A cleaning robot raises its roller deck with a crank on a worm gearmotor. This bracket holds the gearmotor out from the lift's support. Datum: floor midway between the wheels; x aft, y right, z up.

- Support: flat steel face at x = −33, up to z = 269, between side walls 108 apart inside.
- Gearmotor: its mounting face looks aft at x = 48. The shaft is at y = 0, z = 225, with a 13 mm boss. Four M4 screws at y = ±15, z = 212 and 260. The gearbox is 40 wide, 33 deep, z = 207 to 265; the motor rises above it.
- An 8 mm cross pin passes at x = −17, z = 235.5, and must not touch.
- The crank disc turns from x = 54.
- Load: 7 N m stall at 15 mm throw, so 470 N vertically near x = 72.
- 300 a year; dusty, indoors.

The gearmotor's mounting face lies 81 mm aft of the support, with a pin crossing between them. A channel of 3 mm S235 reaches round both: its web takes the motor and its two legs run back to be welded to the support.

At stall, 470 N acts 105 mm from the weld, which is 49 N m. Two legs 3 mm thick and 64 mm high have a section modulus of 4,096 mm³, so they see 12 MPa. Thinner sheet would carry it too; 3 mm gives the motor screws a firm seat.

The channel is 90 mm wide outside, leaving 9 mm to each wall of the support. Holes of 13 mm let the 8 mm pin through with 2.5 mm all round. The web's outer face is at x = 51, 3 mm short of the crank. Top and bottom stay open, so the motor can stand up through it.

Laser cutting makes all the holes. The 84 mm legs need a gooseneck punch for the second bend.

The part in build123d (millimetres):

```python
"""Motor yoke."""

import math
from build123d import *

SIDES = (-1, 1)  # left, right
UP = (0, 0, 1)
DOWN = (0, 0, -1)
AFT = (1, 0, 0)
RIGHT = (0, 1, 0)
CLEAR = {3: 3.4, 4: 4.5, 5: 5.5, 6: 6.6, 8: 9, 10: 11}  # ISO 273 clearance holes
FAR = 500  # beyond every piece


def place(point, way=UP, across=None):
    """A place at the point, with its z axis along the way."""
    return Location(Plane(point, across or (RIGHT if abs(way[0]) == 1 else AFT), way))


def level(z):
    return Plane.XY.offset(z)


LIFTER_BOX_L = 58  # gearbox length
LIFTER_END = 18  # from the shaft to the gearbox's far end
LIFTER_BOSS = 13  # diameter of the bush round the shaft
LIFTER_HX = 48  # fixing holes, along the gearbox
LIFTER_HY = 30  # fixing holes, across
BULKHEAD_T = 6
FRONT_WALL_X = -43
FRONT_WALL_BACK = FRONT_WALL_X + BULKHEAD_T
ROLLER_X = 72
LIFT = 25
PIN_D = 8
CARRIER_T = 4
LINK_L = 90
LOW_PIN_Z = 157
PIN_SPACING = 66
LINK_ANGLE = math.degrees(math.asin(LIFT / 2 / LINK_L))
FIXED_PIN_X = ROLLER_X - LINK_L * math.cos(math.radians(LINK_ANGLE))
MOVING_PINS = [(ROLLER_X, LOW_PIN_Z + k * PIN_SPACING) for k in (0, 1)]
FIXED_PINS = [(FIXED_PIN_X, z + LIFT / 2) for _, z in MOVING_PINS]
CRANK_THROW = 15
CRANK_Z = MOVING_PINS[1][1] + LIFT - PIN_D - CRANK_THROW
YOKE_X = 48
YOKE_T = 3
YOKE_HALF = 45
SUPPORT_HIGH = 269
LIFTER = place((YOKE_X, 0, CRANK_Z), AFT, DOWN)
LIFTER_HOLES = [Pos(LIFTER_END - LIFTER_BOX_L / 2 + i * LIFTER_HX / 2, k * LIFTER_HY / 2) for i in SIDES for k in SIDES]
LIFTER_SCREWS = [LIFTER * h * Pos(0, 0, YOKE_T) for h in LIFTER_HOLES]


def rounded(points, radii):
    """A polygon with a radius at each corner (one number serves for all, 0 leaves a corner sharp)."""
    radii = radii if isinstance(radii, (list, tuple)) else [radii] * len(points)
    clockwise = sum(a[0] * b[1] - b[0] * a[1] for a, b in zip(points, [*points[1:], points[0]])) < 0
    face = Face(Wire.make_polygon([Vector(*p) for p in (points[::-1] if clockwise else points)]))
    for point, radius in zip(points, radii):
        if radius:
            face = face.fillet_2d(radius, [face.vertices().sort_by_distance(Vector(*point))[0]])
    return face


def beside(points, distance, closed=False):
    """The polyline that runs at a distance to the left of the points."""
    spots = [Vector(*p) for p in points]
    ways = [(b - a).normalized() for a, b in zip(spots, spots[1:] + spots[:closed])]
    lefts = [Vector(-w.Y, w.X) for w in ways]
    pairs = zip(lefts[-1:] + lefts, lefts) if closed else zip(lefts[:1] + lefts, lefts + lefts[-1:])
    return [tuple(p + (a + b) * (distance / (1 + a.dot(b))))[:2] for p, (a, b) in zip(spots, pairs)]


def folded(points, t, r=None):
    """Section of a bent sheet: one face follows the points, the metal lies to their left; r is the inner radius."""
    r = r or t
    turns_left = [(b[0] - a[0]) * (c[1] - b[1]) > (b[1] - a[1]) * (c[0] - b[0]) for a, b, c in zip(points, points[1:], points[2:])]
    near, far = [r + t * left for left in turns_left], [r + t * (not left) for left in turns_left]
    return rounded([*points, *beside(points, t)[::-1]], [0, *near, 0, 0, *far[::-1], 0])


def pad(plane, faces, depth, mode=Mode.ADD, both=False, draft=0):
    """Sketches the faces on the plane and extrudes them."""
    with BuildSketch(plane) as sketch:
        add(faces)
    extrude(sketch.sketch, depth, dir=plane.z_dir, both=both, taper=draft, mode=mode)


def holes(places, d, reach=20):
    """A hole along each place's z axis, reaching so far to either side of it."""
    with Locations(*places):
        Cylinder(d / 2, 2 * reach, mode=Mode.SUBTRACT)


def cross_places(pins):
    return [place((x, 0, z), RIGHT) for x, z in pins]


root, face = FRONT_WALL_BACK + CARRIER_T, YOKE_X + YOKE_T
with BuildPart() as yoke:
    pad(level(CRANK_Z - 20), folded([(root, -YOKE_HALF), (face, -YOKE_HALF), (face, YOKE_HALF), (root, YOKE_HALF)], YOKE_T),
        SUPPORT_HIGH - CRANK_Z + 20)
    holes(cross_places(FIXED_PINS), PIN_D + 5, FAR)
    holes([LIFTER], LIFTER_BOSS + 1)
    holes(LIFTER_SCREWS, CLEAR[4])

result = yoke.part
```
